We need a fastener that a child sets with two fingers. It holds the gearbox's front bridge to a side plate of a walking toy. Datum: the rear face of the bridge's ear, on the fastener's axis.

- In front of the datum, the ear is 8.5 mm thick and 14 mm across. Its bore is 4.35 mm at the rear and opens slightly forward. An upright slot, 2.1 × 7.0 mm, crosses the bore.
- Behind the datum, the plate's lug is 4 mm thick, with a 3.5 mm hole and the same upright slot.
- On the lug's rear face a stop block stands 2.2 mm proud. It begins 2.3 mm outboard of the axis, and its underside is 0.95 mm above the axis.

If the figure is lifted by its front armour, each fastener carries 1 N. It must not work loose as the toy walks, and it stays visible. Quantity: 200,000 a year.

The upright slots let a cross bar through, and a quarter turn then locks it behind the lug. The bar is 6.6 × 1.8 mm, so it passes with 0.4 and 0.3 mm to spare. Once turned it overlaps the 3.5 mm hole by 1.55 mm at each end. The stop block ends the turn.

From the underside of the head to the bar is 12.55 mm, against 12.5 mm of ear and lug, so the bridge hardly rattles. A 4.2 mm stem fills the ear. The thinner part in the lug has crush ribs 0.2 mm over the hole; they click into the slot and resist loosening.

The head is 11.8 mm across, with a 3 mm wing for the fingers, set at right angles to the bar.

I mould it in ABS, which is ample for 1 N. The mould parts along the stem, so bar, ribs and wing all release without a slide.

The part in build123d (millimetres):

```python
"""Key."""

import math
from functools import cache
from build123d import *

DRAFT = 1
LONG_DRAFT = 0.6  # on bores, studs and long thin walls
GRIP = 0.02  # the body of a pressed peg over its socket
RIBS = 0.2  # its crush ribs over the socket
LEAD_ANGLE = 18
LAND = 2.9  # the straight length by which a peg and its socket grip
PEG_D = 3
EAR_H = 8.5
KEY_STEM_D, KEY_TIP_D, LUG_L = 4.2, 3.5, 4
KEY_BIT = (6.6, 1.8, 2.2)  # the cross bar of the bayonet


def polar(radius, angle, centre=(0, 0)):
    return (centre[0] + radius * math.cos(math.radians(angle)), centre[1] + radius * math.sin(math.radians(angle)))


def turned(point, angle, centre=(0, 0)):
    """A point given in a frame that lies at centre and is turned by angle."""
    return polar(point[1], angle + 90, polar(point[0], angle, centre))


def outline(*corners):
    """A closed outline through (x, y), or (x, y, radius) where the corner is rounded."""
    area = sum(a[0] * b[1] - a[1] * b[0] for a, b in zip(corners, corners[1:] + corners[:1]))
    with BuildSketch() as sketch:
        Polygon(*[c[:2] for c in corners][:: 1 if area > 0 else -1], align=None)
        for x, y, *radius in corners:
            if radius:
                fillet(sketch.vertices().sort_by_distance((x, y))[0], radius[0])
    return sketch.face()


def disc(d, at=(0, 0)):
    with BuildSketch() as sketch, Locations(at):
        Circle(d / 2)
    return sketch.face()


def hexagon(across_flats, at=(0, 0), radius=0, turn=0):
    corners = [polar(across_flats / math.sqrt(3), turn + 60 * k, at) for k in range(6)]
    return outline(*[(*c, radius) if radius else c for c in corners])


def crush_ribs(d, at=(0, 0), turn=30):
    """A hexagon whose corners stand out of a round peg as six ribs, for a hole of d."""
    return hexagon((d + RIBS) * math.sqrt(3) / 2, at, turn=turn)


def panel(width, height, at=(0, 0), radius=0, turn=0):
    corners = [turned((a * width / 2, b * height / 2), turn, at) for a, b in ((1, 1), (-1, 1), (-1, -1), (1, -1))]
    return outline(*[(*c, radius) if radius else c for c in corners])


def drafted(sketch, start, end, taper=DRAFT, edge=0, bevel=0):
    """The sketch extruded from Z = start to end, narrowing as it goes; its far edge may be rounded or bevelled."""
    way = 1 if end > start else -1
    with BuildPart() as part:
        extrude(Pos(0, 0, start) * sketch, abs(end - start), dir=(0, 0, way))
        if taper:
            draft(part.faces().sort_by(Axis.Z)[1:-1], Plane((0, 0, start), z_dir=(0, 0, way)), taper)
        far = part.faces().sort_by(Axis.Z)[-(way > 0)].edges()
        if edge:
            fillet(far, edge)
        if bevel:
            chamfer(far, bevel)
    return part.solid()


def pad(sketch, start, end, **finish):
    add(drafted(sketch, start, end, **finish))


def pocket(sketch, mouth, floor, **finish):
    add(drafted(sketch, mouth, floor, **finish), mode=Mode.SUBTRACT)


def two_sided(sketch, low, high, **finish):
    """A body that is widest on the parting plane."""
    return drafted(sketch, 0, high, **finish) + drafted(sketch, 0, low, **finish)


def peg(sketch, root, tip):
    land = root + math.copysign(LAND, tip - root)
    pad(sketch, root, land, taper=0)
    pad(sketch, land, tip, taper=LEAD_ANGLE)


def ribbed_peg(at, root, tip, d=PEG_D):
    peg(disc(d + GRIP, at), root, tip)
    peg(crush_ribs(d, at), root, tip)


def lying_peg(root, way, length, d):
    """A ribbed peg that lies in the parting plane and points along the angle way."""
    with BuildPart() as part:
        pad(disc(d + GRIP), -0.5, 0, taper=0)
        ribbed_peg((0, 0), 0, length, d)
    return Pos(*root) * Rot(0, 0, way) * Rot(0, 90, 0) * part.solid()


def spindle(a, b, *profile):
    """A round body that lies in the parting plane on the line from a to b; profile: (distance from a, diameter)."""
    with BuildPart() as part:
        revolve(outline((profile[0][0], 0), *[(s, d / 2) for s, d in profile], (profile[-1][0], 0)), Axis.X)
    return Pos(*a) * Rot(0, 0, math.degrees(math.atan2(b[1] - a[1], b[0] - a[0]))) * Rot(-90, 0, 0) * part.solid()


@cache
def make_key():
    """A bayonet that lies along X, with the underside of its head at the origin; a quarter turn sets its cross bar behind the side plate's lug."""
    (span, wide, thick), neck = KEY_BIT, -EAR_H - LUG_L - 0.05
    with BuildPart() as part:
        add(spindle((0, 0), (1, 0), (0.2 - EAR_H, KEY_STEM_D), (0.1, KEY_STEM_D)))
        # Ribs that click into the keyhole's slot, and the cross bar
        add(lying_peg((0.2 - EAR_H, 0), 180, LUG_L, KEY_TIP_D))
        add(spindle((0, 0), (1, 0), (neck - thick + 0.2, wide - 0.4), (neck - 1, KEY_TIP_D - 0.3), (-EAR_H, KEY_TIP_D - 0.3)))
        add(two_sided(panel(thick, wide, (neck - thick / 2, 0), 0.3), -span / 2, span / 2, taper=LONG_DRAFT))
        add(spindle((0, 0), (1, 0), (0, 11), (0.4, 11.8), (1.6, 11.8)) & two_sided(panel(1.6, 20, (0.8, 0)), -7, 7, taper=LONG_DRAFT))
        add(two_sided(disc(14, (0.6, 0)) & panel(10, 20, (5.3, 0)), -1.5, 1.5, edge=0.6))
        for side in (1, -1):
            pocket(disc(11.2, (0.6, 0)) & panel(10, 20, (6.9, 0)), side * 1.5, side * 0.8)
    return part.part


result = make_key()
```
